Two folding propeller blades turn on steel sleeves, 5 mm across, which stand 18 mm to either side of a drone's rotor axis. A part is needed on top of the sleeves to keep blades and spring washers down, and to hold the upper ends of the two M3 screws that run through the sleeves. The washers are 10 mm across. Each blade pulls outward with about 570 N at full speed, half of it at this upper end. On the line between the sleeves, 6 mm either side of the axis, sit two M3 screws with 5.7 mm heads that fasten the hub to the motor; a key must reach them with the blades in place. The part spins at 6,800 rpm. Yearly need: 400.

The two blades pull in opposite directions, so one strap over both sleeves lets the pulls cancel inside it and supports each screw at its upper end. Two separate washers would leave the screws cantilevered from below.

The strap is aluminium 6061, 2 mm thick and 13 mm wide, so it covers the 10 mm washers. A window 18.5 by 6.5 mm in the middle gives the key access, and even lets the 5.7 mm heads through. Beside it 6.5 mm of width remains, and half a blade's pull gives 285 / (6.5 × 2) = 22 MPa. Everything is a through cut in flat sheet, so the laser makes the whole shape, 3.4 mm screw holes included; tumbling then takes off the sharp edges.

CAD program (build123d, mm):

```python
"""Hub cap."""

from build123d import *

M3_CLEAR = 3.4
PROP_PCD = 12
BLADE_PIVOT = 18
HUB_CAP_T = 2
HUB_CAP_W = 13
UP = (0, 0, 1)


def hub_cap_face():
    with BuildSketch() as sketch:
        SlotCenterToCenter(2 * BLADE_PIVOT, HUB_CAP_W)
        SlotCenterToCenter(PROP_PCD, 6.5, mode=Mode.SUBTRACT)  # lets the key reach the hub screws
        with PolarLocations(BLADE_PIVOT, 2):
            Circle(M3_CLEAR / 2, mode=Mode.SUBTRACT)
    return sketch.sketch


face = hub_cap_face()
t = HUB_CAP_T

with BuildPart() as part:
    extrude(face, amount=t, dir=UP)

result = part.part
```
